The turn signal of a delivery vehicle sits on a sharp front edge of its bodywork and should be seen from ahead and from the side.

- Two flat painted faces, the outer of ABS and the inner of aluminium, lie in planes that meet at the edge with 43° between them. The aluminium stops 3 mm short of the edge and the ABS 9 mm, with elastic sealant between the two. Measured from the edge, the inner face is about 33 mm deep.
- In the outer face, a slot of 12 × 78 mm runs along the edge, from 18.4 to 30.4 mm away from it. A sealed amber LED bar of 2 W shines through the slot from behind.
- The lens is glued to the ABS, over edge and slot, on the left and on the right of the vehicle.
- Sun, rain and brushing clothes; no sharp corners outside.
- 200 a year are needed.

To show light both ways, the lens wraps the edge as a V. Each leg is 31 mm long: that just passes the slot on the outer face and still fits the 33 mm of the inner one. It is too little for glue, though: with a gap of 0.15 mm under both legs the lens stands 0.4 mm off the edge, so the outer leg ends 30.6 mm from it and laps the slot's outer side by less than 0.3 mm. Rain can get in there. So I ask the designer of the ABS panel to narrow the slot to 9 mm, from 18.4 to 27.4 mm, which gives 3 mm of lap. The lens is drawn for that slot. The V is symmetrical, so one lens serves both sides of the vehicle.

It is 5 mm thick, and its nose is rounded with the same 5 mm about the inner corner, which keeps the wall even and the outside smooth. The heels are rounded by 3 mm. The outer edges at both ends are rounded by 1 mm, because a plain cut would leave them sharp, which the brief forbids. At 122 mm long it runs 22 mm past the slot at each end, for glue. The upper ends of the legs are swept off with a 30 mm radius, which leaves only a few millimetres of lap at the slot's upper outer corner.

A mould doesn't pay for 200 a year, and the swept end rules out a plain sawn profile. I print it in tinted resin and clear coat it, which smooths the layers and protects the resin from the sun.

The model, in CadQuery:

```python
"""Amber lens. It lies down: its inner corner runs along y at x = z = 0, the upper end is toward +y, and the V opens toward -z."""

import math
import cadquery as cq

SIDE_X = 375
SEAM_X = 320
BOND = 0.2
FACET = 28                                      # how far back the outer face runs
QUARTER_X = (SEAM_X + BOND / 2, 346, SIDE_X)
RIDGE = math.atan((QUARTER_X[1] - QUARTER_X[0]) / FACET) / 2   # half the angle between the outer and the inner face
LENS_T = 5
LENS_R = 3
END_R = 1                                       # on the outer edges at both ends
LENS_LEG = 31
AMBER_L = 122


def leg_point(along, out, side=1):
    """A point of the section, measured along a leg's inner face and out from it. Side is 1 for the +x leg, -1 for the other."""
    return (
        side * (along * math.sin(RIDGE) + out * math.cos(RIDGE)),
        out * math.sin(RIDGE) - along * math.cos(RIDGE),
    )


def height(spot):
    """Height above the faces that the legs are glued to."""
    return abs(spot.x) * math.cos(RIDGE) + spot.z * math.sin(RIDGE)


h = AMBER_L / 2

# A V that wraps the edge, with its inner corner at the origin.
lens = (
    cq.Workplane("XZ")
    .moveTo(0, 0)
    .lineTo(*leg_point(LENS_LEG, 0))
    .lineTo(*leg_point(LENS_LEG, LENS_T - LENS_R))
    .tangentArcPoint(leg_point(LENS_LEG - LENS_R, LENS_T), relative=False)
    .lineTo(*leg_point(0, LENS_T))
    .threePointArc((0, LENS_T), leg_point(0, LENS_T, -1))
    .lineTo(*leg_point(LENS_LEG - LENS_R, LENS_T, -1))
    .tangentArcPoint(leg_point(LENS_LEG, LENS_T - LENS_R, -1), relative=False)
    .lineTo(*leg_point(LENS_LEG, 0, -1))
    .close()
    .extrude(h, both=True)
)

# The side view, with the upper end rounded toward the legs.
side = (
    cq.Workplane("YZ")
    .moveTo(-h, -LENS_LEG)
    .lineTo(h - 30, -LENS_LEG)
    .tangentArcPoint((h, 30 - LENS_LEG), relative=False)
    .lineTo(h, LENS_T + 1)
    .lineTo(-h, LENS_T + 1)
    .close()
    .extrude(LENS_LEG, both=True)
)

result = (
    lens.intersect(side)
    .edges("not (|X or |Y)")
    .filter(lambda rim: height(rim.positionAt(0.5)) > 0.1)
    .fillet(END_R)
)
```
